Two taper roller bearings, 50 × 90 × 21.75, carry the wrist of a robot on a 50 mm through pin. Your part stands between their inner rings, so that the pin's nut can be drawn tight while the bearings keep their right setting. Measured from the middle, the inner rings' faces are at ±28 by nominal sizes; real bearings may call for up to 0.7 more in total. Rings larger than 58 touch the cages there. Between the outer rings, from −26.25 to 26.25, the housing is bored to 80. The pin goes in last, blind, with a 1.5 mm chamfer on its tip, so it has to find your part near the centre. It sits in grease and turns with the pin. 300 a year.

The spacer's length sets the bearings, so it must be stiff and exact. I turn it from C45 hollow bar, 56 mm long nominally, with 0.45 mm of stock on each face. That 0.9 mm covers the 0.7 mm the bearings may ask for; each spacer is then ground to its own measured pair.

The ends are 58 mm across, the most that clears the cages, which gives the clamped faces all the area there is. The bore is 50.2 mm, so the pin slides through.

A plain 58 mm ring would drop 11 mm in the 80 mm bore before the pin arrives. A collar of 77 mm, 44 mm long, holds it within 1.5 mm of the centre, and the pin's chamfer can pick it up, helped by 0.5 mm chamfers in the bore. The collar stops 6 mm short of each end, away from the cages.

The part in CadQuery (millimetres):

```python
"""Wrist spacer, upright on z = 0 with the pin's axis on z; the middle that the brief measures from is at z = 28."""

import cadquery as cq

SLIP = 0.04
NOSE_Y = 60

# ISO 355 taper roller bearing.
BEARING_BORE = 50
BEARING_CONE = 20
BEARING_SHOULDER = 80  # bore of the rib that the cup stands against
BEARING_ABUTMENT = 58  # largest ring on the cone's small end that clears its cage

WRIST_SEAL_ROOM = 12
SPACER_PLAY = 1.5  # round a spacer's collar, in the rib that is bored with the seats

# Stands between two cones, inside their cages, so that the nut is drawn tight on a solid stack;
# its length sets the bearings. A long one has a collar that centres it for the pin.
WRIST_SPACER_LENGTH = 2 * (NOSE_Y - WRIST_SEAL_ROOM - BEARING_CONE)
collar = WRIST_SPACER_LENGTH - 12
bore = BEARING_BORE + 5 * SLIP
ends = BEARING_ABUTMENT
across = BEARING_SHOULDER - 2 * SPACER_PLAY
step = (WRIST_SPACER_LENGTH - collar) / 2

result = (
    cq.Workplane("XY")
    .circle(ends / 2)
    .extrude(WRIST_SPACER_LENGTH)
    .union(cq.Workplane("XY", origin=(0, 0, step)).circle(across / 2).extrude(collar))
    .faces(">Z")
    .workplane()
    .hole(bore)
    .edges("%CIRCLE")
    .edges(cq.selectors.RadiusNthSelector(0))
    .chamfer(0.5)
)
```
